This is the tilting hand of a robot's wrist, between fork cheeks 180 mm apart. Zero is where the tilt axis crosses the tool axis. On one side, 72 mm out, a reducer's 140 mm output disc with sixteen M10 on 116 mm swings it with up to 3,060 N m. That reducer's 160 mm case stands out of its cheek and ends 80 mm out. The other side, out to 86 mm, holds a 75 × 95 × 10 bearing and, behind it, a 75 × 90 × 8 seal. A zero gauge's pin drops into a notch in that 86 mm face, 77 mm ahead. A 15 mm shaft with a 26 × 7 seal crosses through. Ahead, at 150 mm, sits the tool reducer: 160 mm spigot, 8 mm long, twelve M8 on 175 mm, and a 6 mm dowel on the same circle, on the output disc's side. At 102 mm sits a 75 mm gear cartridge with four M5 on 84.5 mm. Two mitre gears run inside in oil. At 125.5° each way a 70 × 30 mm pad strikes 128 mm ahead and 96 mm off the tool axis. 1,000 a year.

It is a closed gear case at the end of a long arm, so it should be light and hollow. A cored A356 sand casting suits that at 1,000 a year; its seats are then milled from four sides. As drawn, only the gear room and the front are hollow: behind the tilt axis the wall is 88 − 43 = 45 mm thick. That is heavier than the case needs, and the foundry must feed and chill it well, or pores may let oil through. The outside must be waisted there to a radius of 58 mm, from 20 mm behind the axis, and between 34 mm out on the disc's side and 60 mm out on the bearing's. That leaves 58 − 43 = 15 mm round the gear room, saves over 1 kg and spares the threads, the seats and the oil plug. The disc's flank stays 78 − 34 = 44 mm thick for its screws, and still needs the chills.

- The flanks are round, 88 mm in radius, and faced at 78 and 86 mm. They clear the cheeks by 12 and 4 mm, but the tilt reducer's case fills most of the first gap and leaves 2 mm.
- The output disc sits 6 mm deep, which centres it. Sixteen M10 at 35 kN with a friction of 0.15 hold 16 × 35 × 0.15 × 58 mm = 4,870 N m, over the 3,060 needed. Their threads are 22 mm deep, for the soft metal.
- The bearing seat is 0.03 mm under size, for a tight ring.
- The tool reducer's bore is 9 mm deep, 1 mm more than its spigot.
- Two cast lands, 72 × 32 mm, meet the stop pads squarely.
- An M16 plug hole serves to fill and drain the oil.

CAD program (build123d, mm):

```python
"""Swing housing."""

import math
from bisect import bisect
from functools import cache
from itertools import accumulate
from types import SimpleNamespace as Sizes
from build123d import *

RANGE = {"A1": (-185, 185), "A2": (-146, 0), "A3": (-119, 155), "A4": (-350, 350), "A5": (-125, 125), "A6": (-350, 350)}
STOCK = 3  # left on cast faces that are machined
DRAFT, RIDGE = 0.022, 5  # slope of cast faces that stand across the parting, and their stock there
LEAD = 0.5  # lead-in chamfer
SEAL_LEAD = 1.2
MILLED_LEAD = 30
TIGHT = 0.03  # interference of a press fit
PITCH = {3: 0.5, 4: 0.7, 5: 0.8, 6: 1, 8: 1.25, 10: 1.5, 12: 1.75, 16: 2, 20: 2.5, 24: 3}
X, Y, Z = Vector(1, 0, 0), Vector(0, 1, 0), Vector(0, 0, 1)
CUT = Mode.SUBTRACT
WRIST_GEAR = Sizes(body=160, flange=190, rear=8, thick=20, front=54, carrier=140, out=62, pcd=175, n=12, m=8, out_pcd=116, out_n=16, out_m=10, shaft=45, rollers=(134, 152, 15, 6), tilt=2400)  # the output screws, at 35 kN each, hold 4870 N m
PILOT = 6  # depth to which a carrier sits in its link
A5_BUFFER = Sizes(w=70, h=30, l=15, plate=2, up=38, overrun=0.5)  # payload and rotor bring 160 J, which it takes within 2.6 degrees
NOTCH_D = 7
A5_NOTCH = 77
HAND_DOWEL = [(-WRIST_GEAR.pcd / 2, 0)]
A3_OIL_PORTS = [(0, 165, 66), (47, 160, 66)]
FORK_THROAT = -125
BELT_FLOOR = 102
SWING_R, SWING_NEAR, SWING_FAR, A6_SEAT = 88, -78, 86, 150
CARTRIDGE_D = 75
CARTRIDGE_FLANGE = 94
CARTRIDGE_SCREWS = (84.5, 4)
INNER_D = 15
BEARINGS = {"6006": (30, 55, 13), "6009": (45, 75, 16), "6302": (15, 42, 13), "6305": (25, 62, 17), "6805": (25, 37, 7), "6902": (15, 28, 7), "7202": (15, 35, 11), "61815": (75, 95, 10), "NATR25": (25, 52, 25)}
CROSS_SEAL = (INNER_D, 26, 7)
IDLER_SEAL = (CARTRIDGE_D, 90, 8)
FEATURES = []  # each machined feature as it is modelled, for the machine programs


def note(kind, **sizes):
    FEATURES.append(Sizes(kind=kind, **sizes))


def on(origin, normal, across=None):
    """The plane at origin that looks along normal."""
    return Plane(origin, across or (Y if abs(Vector(normal).X) > 0.99 else X), normal)


def level(z, way=1):
    return on((0, 0, z), Z * way)


def polar(r, degrees):
    return r * math.cos(math.radians(degrees)), r * math.sin(math.radians(degrees))


def circle_of(pcd, count, first=None):
    return [polar(pcd / 2, (180 / count if first is None else first) + 360 * k / count) for k in range(count)]


def corners(a, b, at=(0, 0)):
    return [(at[0] + s * a / 2, at[1] + t * b / 2) for s, t in ((-1, -1), (1, -1), (1, 1), (-1, 1))]


def outline(points):
    """A sketch through points; a third number rounds that corner."""
    with BuildSketch(mode=Mode.PRIVATE) as sketch:
        flat = [p[:2] for p in points]
        area = sum(a[0] * b[1] - a[1] * b[0] for a, b in zip(flat, flat[1:] + flat[:1]))
        Polygon(*(flat if area > 0 else flat[::-1]), align=None)
        for x, y, r in (p for p in points if len(p) == 3):
            fillet(sketch.vertices().sort_by_distance((x, y, 0))[0], r)
    return sketch.sketch


def oblong(a, b, r, at=(0, 0)):
    return outline([(*p, r) if r else p for p in corners(a, b, at)])


def raised(sketch, plane, height, draft=0, mode=Mode.ADD):
    extrude(plane * sketch, height, dir=plane.z_dir, taper=draft, mode=mode)


def round_solid(profile):
    return Solid.revolve((Plane.XZ * outline(profile)).face(), 360, Axis.Z)


def revolved(profile, plane=Plane.XY, points=((0, 0),), mode=Mode.ADD):
    """The profile (radius, height) revolved about the plane's normal at each point."""
    solid = round_solid(profile)
    add([plane * Pos(*p) * solid for p in points], mode=mode)


def ring(d, bore, z0, z1, plane=Plane.XY, points=((0, 0),), mode=Mode.ADD):
    revolved([(bore / 2, z0), (d / 2, z0), (d / 2, z1), (bore / 2, z1)], plane, points, mode)


def roof(plane, half=700):
    """What lies beyond a low roof over the plane; the ridge runs along its y, in the parting."""
    return plane * Solid.extrude((near(half) * outline([(-half, -DRAFT * half), (0, 0), (half, -DRAFT * half), (half, 100), (-half, 100)])).face(), -Y * 2 * half)


def drum(plane, r, z0, z1, edges=(), pull=Z):
    """A cast round whose axis lies in the parting; its ends, at z0 and z1 there, have draft."""
    plane = on(plane.origin, plane.z_dir, pull)
    rim = [(r, z0 - 0.5, *edges[:1]), (r, z1 + 0.5, *edges[1:])]
    add(plane * round_solid([(0, z0 - 0.5), *rim, (0, z1 + 0.5)]).cut(roof(level(z0, -1)), roof(level(z1))))


def faced(plane, d, points=((0, 0),), stock=RIDGE):
    """Round seats, machined down to the plane."""
    ring(d, 0, 0, stock + 1, plane, points, CUT)
    note("faced", plane=plane, d=d, points=points, stock=stock)


def bored(plane, d, depth, points=((0, 0),), lead=LEAD, angle=45):
    mouth = [(d / 2, -lead / math.tan(math.radians(angle))), (d / 2 + lead, 0)] if lead else [(d / 2, 0)]
    revolved([(0, -depth), (d / 2, -depth), *mouth, (0, 0)], plane, points, CUT)
    note("bored", plane=plane, d=d, depth=depth, points=points, lead=lead, angle=angle)


def sealing_bore(plane, d, depth):
    bored(plane, d, depth, lead=SEAL_LEAD, angle=MILLED_LEAD)


def drilled(plane, points, d, depth, counterbore=None, reamed=False, first=False):
    top = [(d / 2, -counterbore[1]), (counterbore[0] / 2, -counterbore[1]), (counterbore[0] / 2, 0)] if counterbore else [(d / 2, 0)]
    revolved([(0, -depth - 0.3 * d), (d / 2, -depth), *top, (0, 0)], plane, points, CUT)
    note("drilled", plane=plane, points=points, d=d, depth=depth, counterbore=counterbore, reamed=reamed, first=first)


def tapped(plane, points, m, depth, pitch=None, drill_depth=None):
    pitch = pitch or PITCH[m]
    core, deep = round(m - pitch - 0.001, 1), drill_depth or depth + 2.5 * pitch
    revolved([(0, -deep - 0.3 * core), (core / 2, -deep), (core / 2, -depth), (m / 2, -depth), (m / 2, 0), (0, 0)], plane, points, CUT)
    note("tapped", plane=plane, points=points, m=m, pitch=pitch, d=core, depth=deep, tap_depth=depth)


def notch(plane):
    """The conical reference notch that a zero gauge's pin feels for."""
    drilled(plane, [(0, 0)], NOTCH_D, 0.2)


def section(x, y0, y1, z0, z1, n, mid, slope, side):
    """The outline across X at x: y0 to y1 wide at height mid, z0 to z1 high. n: 2 an ellipse, 3 full, 6 nearly square; (above, below) if they differ. Both halves lean in from mid by slope, the draft."""
    y, half, edges = (y0 + y1) / 2, (y1 - y0) / 2, []
    for high, power in zip((z1 - mid, z0 - mid), n if isinstance(n, tuple) else (n, n)):
        if abs(high) < 1e-6:
            edges.append(Edge.make_line((x, y1, mid), (x, y0, mid)))
            continue
        lean = min(slope * abs(high), 0.6 * half)
        turns = [k * math.pi / 400 for k in range(401)]
        rise = [abs(math.sin(t)) ** (2 / power) if 0 < k < 400 else 0 for k, t in enumerate(turns)]
        fine = [Vector(x, y + (half - lean * r) * math.copysign(abs(math.cos(t)) ** (2 / power), math.cos(t)), mid + high * r) for t, r in zip(turns, rise)]
        run = [0, *accumulate((b - a).length for a, b in zip(fine, fine[1:]))]
        spots = [(bisect(run, s := run[-1] * k / 12) - 1, s) for k in range(1, 12)]
        points = [fine[0], *(fine[i] + (fine[i + 1] - fine[i]) * ((s - run[i]) / (run[i + 1] - run[i])) for i, s in spots), fine[-1]]
        ways = [Vector(0, -lean, way * high).normalized() * (run[-1] / 12) for way in (1, -1)]
        edges.append(Edge.make_spline(points, ways, parameters=list(range(13)), scale=False))
    return Wire([edges[side < 0], Edge.make_line((x, y0, mid), (x, y1, mid))] if side else edges)


def rounded(s, depth, how):
    """Rows that close the end s over depth: a "dome", a barrel about "y" or "z" (which narrows at its tip, for draft), or "flat" with an edge of that radius."""
    x, y0, y1, z0, z1, n, mid = s
    y, out = (y0 + y1) / 2, []
    for f in (0.12, 0.2, 0.3, 0.4, 0.5, 0.6, 0.7, 0.8, 0.87, 0.93, 0.97, 0.99, 1):
        fy, fz = {"dome": (f, f), "y": (1, f), "z": (f, 1 - (1 - f) ** 4 * 1.3), "flat": (1, 1)}[how]
        edge = abs(depth) * (1 - f) * (how == "flat")
        out.append((x + depth * (1 - math.sqrt(1 - f * f)), y + (y0 - y) * fy + edge, y + (y1 - y) * fy - edge, mid + (z0 - mid) * fz + edge, mid + (z1 - mid) * fz - edge, n, mid))
    return out


def even(rows):
    """Rows at even steps, on curves that pass through the given ones and never overshoot them: a loft through uneven sections bulges."""
    flat = [(*r[:5], *(r[5] if isinstance(r[5], tuple) else (r[5], r[5])), r[6]) for r in rows]
    steps = [math.hypot(b[0] - a[0], max(abs(v - u) for u, v in zip(a[1:5], b[1:5]))) for a, b in zip(flat, flat[1:])]
    rates = [[(v - u) / h for u, v in zip(a, b)] for a, b, h in zip(flat, flat[1:], steps)]
    slopes = [rates[0], *([2 * p * q / (p + q) if p * q > 0 else 0 for p, q in zip(a, b)] for a, b in zip(rates, rates[1:])), rates[-1]]
    out, count = [], min(max(round(sum(steps) / 15), 20), 40)
    for i in range(count):
        s, k = i * sum(steps) / (count - 1), 0
        while k < len(steps) - 1 and s > steps[k]:
            s, k = s - steps[k], k + 1
        t, h = s / steps[k], steps[k]
        r = [(1 + 2 * t) * (1 - t) ** 2 * a + t * (1 - t) ** 2 * h * p + t * t * (3 - 2 * t) * b + t * t * (t - 1) * h * q for a, b, p, q in zip(flat[k], flat[k + 1], slopes[k], slopes[k + 1])]
        out.append((*r[:5], (r[5], r[6]), r[7]))
    return out


def laid(rows, wall, start, end, past):
    rows = [(*r[:5], r[5] if len(r) > 5 else 2.5, r[6] if len(r) > 6 else (r[3] + r[4]) / 2) for r in rows]
    if wall:
        slope = lambda k, i: (rows[min(k + 1, len(rows) - 1)][i] - rows[max(k - 1, 0)][i]) / (rows[min(k + 1, len(rows) - 1)][0] - rows[max(k - 1, 0)][0])
        rows = [(r[0], *(r[i] + wall * math.hypot(1, slope(k, i)) * (1 if i % 2 else -1) for i in range(1, 5)), *r[5:]) for k, r in enumerate(rows)]
    for way, how in ((1, start), (-1, end)):
        first, rest = (rows[0], rows[1:]) if way > 0 else (rows[-1], rows[-2::-1])
        first = (first[0] + way * (wall if how else -past * bool(wall)), *first[1:])
        rows = ((rounded(first, way * max(how[0] - wall, 1), how[1]) if how else [first]) + rest)[::way]
    return even(rows)


def body(rows, wall=0.0, start=None, end=None, side=0, past=1.0, draft=1.5, at=Plane.XY):
    """A smooth solid along X through rows (x, y0, y1, z0, z1, n, mid); n and mid may be left off; mid = z0 (a flat bottom) is for solid bodies with square or dome ends only.
    start, end: (depth, "dome", "y", "z" or "flat") closes that end inside the first or last x, round or with an edge radius, and the next row lies further in than depth; None cuts it square and leaves it open.
    With wall: the room inside, which runs past an open end. side: 1 or -1 gives only what lies above or below mid; a room then reaches 1 past it, so that a half shell is the one less the other. at: where X, Y and Z lie."""
    rows = [(*r[:6], r[6] - side * bool(wall)) for r in laid(rows, wall, start, end, past)]
    near = [(rows[max(k - 1, 0)], rows[min(k + 1, len(rows) - 1)]) for k in range(len(rows))]
    steep = [min(math.hypot(1, max(abs(b[1] - a[1]), abs(b[2] - a[2])) / (b[0] - a[0])), 4) for a, b in near]
    return Solid.make_loft([at * section(*r, math.tan(math.radians(draft)) * s, side) for r, s in zip(rows, steep)])


def case_holes(g):
    return circle_of(g.pcd, g.n)


def carrier_holes(g):
    return circle_of(g.out_pcd, g.out_n)


def near(y, at=(0, 0)):
    """The plane at y that looks along -y, toward the output disc's side, with its origin at (x, z)."""
    return on((at[0], y, at[1]), -Y)


def far(y, at=(0, 0)):
    return on((at[0], y, at[1]), Y)


OIL_PLUGS = {"Column": [on((0, -180, 404), Z)],  # on the arm and wrist, the robot turns a plug up to fill and down to drain
             "Arm housing": [on(port, Y) for port in A3_OIL_PORTS],
             "Fork": [on((-290, 0, -99), -Z)],
             "Swing housing": [on((0, 0, 2 - SWING_R), -Z)]}


def service_holes(piece, wall=0, sunk=8):
    for seat in OIL_PLUGS.get(piece, []):
        faced(seat, 24, stock=sunk)
        tapped(seat, [(0, 0)], 16, min(wall - 4, 24), 1.5, wall)


THROAT_SLOPE = 1
A5_BUFFERS = [on((FORK_THROAT - THROAT_SLOPE * A5_BUFFER.up, 0, A5_BUFFER.up * s), (1, 0, THROAT_SLOPE * s), Y) for s in (1, -1)]
A5_LANDS = [Plane(Rot(0, s * (RANGE["A5"][1] + A5_BUFFER.overrun), 0) * seat.offset(A5_BUFFER.l).location) for s, seat in zip((1, -1), A5_BUFFERS)]  # where the swing housing meets them


@cache
def swing_housing_outside():
    with BuildPart() as housing:
        add(body([(0, -70, 74, -80, 80, 3, 0), (50, -74, 80, -90, 90, 2.6, 0), (100, -83, 84, -92, 92, 2.1, 0), (128, -93, 93, -93, 93, 2, 0), (A6_SEAT - 8, -94, 94, -94, 94, 2, 0)], draft=2))
        drum(far(0), SWING_R, SWING_NEAR - RIDGE, SWING_FAR + RIDGE, (10, 16))
        drum(on((0, 0, 0), X), 97, A6_SEAT - 16, A6_SEAT + RIDGE)
        for land in A5_LANDS:
            raised(oblong(A5_BUFFER.w + 2, A5_BUFFER.h + 2, 4), land, 18, -12)
    return housing.part


@cache
def swing_housing_cores():
    with BuildPart() as room:
        r = CARTRIDGE_D / 2 - STOCK
        revolved([(0, -44), (43, -44, 8), (43, 130), (0, 140)], far(0))
        revolved([(0, 20), (r, 20), (r, BELT_FLOOR + STOCK), (54, BELT_FLOOR + STOCK), (72, A6_SEAT - 10), (72, 190), (0, 208)], on((0, 0, 0), X))
    return [room.part]


with BuildPart() as housing:
    add(swing_housing_outside())
    add(swing_housing_cores(), mode=CUT)
    side = near(SWING_NEAR)
    faced(side, 2 * SWING_R + 4)
    bored(side, WRIST_GEAR.carrier, PILOT)
    drilled(side.offset(-PILOT), [(0, 0)], 22, 30)
    bored(side.offset(-PILOT), *CROSS_SEAL[1:])
    tapped(side.offset(-PILOT), carrier_holes(WRIST_GEAR), 10, 22)
    faced(far(SWING_FAR), 2 * SWING_R + 4)
    _, seat, wide = BEARINGS["61815"]
    bored(far(SWING_FAR), seat - TIGHT, wide)
    bored(far(SWING_FAR - wide), *IDLER_SEAL[1:], lead=0)
    front, floor = on((A6_SEAT, 0, 0), X), on((BELT_FLOOR, 0, 0), X)
    faced(front, 204)
    bored(front, WRIST_GEAR.body, WRIST_GEAR.rear + 1)
    tapped(front, case_holes(WRIST_GEAR), 8, 15)
    drilled(front, HAND_DOWEL, 6, 11, reamed=True)
    faced(floor, CARTRIDGE_FLANGE + 6)
    sealing_bore(floor, CARTRIDGE_D, 82)
    tapped(floor, circle_of(*CARTRIDGE_SCREWS, 0), 5, 14)
    notch(far(SWING_FAR, (A5_NOTCH, 0)))
    service_holes("Swing housing", 48)

result = housing.part
```
